Dust and metal chips settle on the push rod of an electric cylinder. This part clears them off as the rod goes home, so that they never reach the rod's bush.
- Rod: polished, 27.95 mm across, 100 mm strokes at 0.25 m/s.
- Seat in the cover's nose, measured inwards from the nose's end: bore 39 mm, 7 deep, with a groove 40.6 mm across from 2.5 to 5.5 mm.
- A seam in the rod stops 4 mm ahead of the nose; the wiping edge must not reach it.
- It is renewed from the front without opening the cylinder, and needs no fastener.
- 5 to 50 °C, a trace of grease.
- 1,500 a year, plus spares.

The wiping edge has to follow the rod and survive chips, so I mould the whole ring in TPU, a tough, elastic material.

The lip leans forwards and inwards to 27.2 mm, 0.75 less than the rod, so it is stretched by under 3% and keeps touching. Its edge stands 2.5 mm ahead of the nose, 1.5 short of the seam. Behind the lip the ring is hollow, 33.5 mm across at the root. That lets the lip flex, and keeps the section from becoming one thick lump that would sink in the mould.

The body is 39.4 mm across, a light squeeze in the 39 mm seat. A bead of 40.5 mm snaps into the groove: its inner side is a 2 mm ramp for pushing in, its outer side is square and resists the rod's pull. The soft ring can still be prised out forwards. It ends 0.25 mm short of the seat's floor.

CAD program (build123d, mm):

```python
"""Wiper. z from the cover's nose. The lip, hollow behind, flexes on the rod; the bead snaps into the cover's groove."""

from build123d import *

RIM_EDGE = 0.3
EDGE = 0.5
FIT = 0.05
MOULDED_FIT = 0.25
WIPER_D, WIPER_LIP = 39, 2.5
WIPER_L, LIP_GRIP, SEAT_GRIP, THROAT_D = 7, 0.8, 0.4, 29
LIP_T, HEEL_D, BEAD_D, BEAD_AT, BEAD_W = 1.3, 33.5, 40.6, 2.5, 3
ROD_D = 28

lip, heel, seat, bead = (ROD_D - LIP_GRIP) / 2, HEEL_D / 2, (WIPER_D + SEAT_GRIP) / 2, BEAD_D / 2 - FIT
foot = MOULDED_FIT - WIPER_L
with BuildPart() as wiper:
    with BuildSketch(Plane.XZ):
        Polygon((lip, WIPER_LIP), (THROAT_D / 2, WIPER_LIP - LIP_T), (heel, 0), (heel + RIM_EDGE, foot), (seat - EDGE, foot),
                (seat, -BEAD_AT - BEAD_W), (bead, -BEAD_AT - 1), (bead, -BEAD_AT), (seat, -BEAD_AT), (seat, EDGE),
                (THROAT_D / 2, WIPER_LIP), align=None)
    revolve(axis=Axis.Z)

result = wiper.part
```
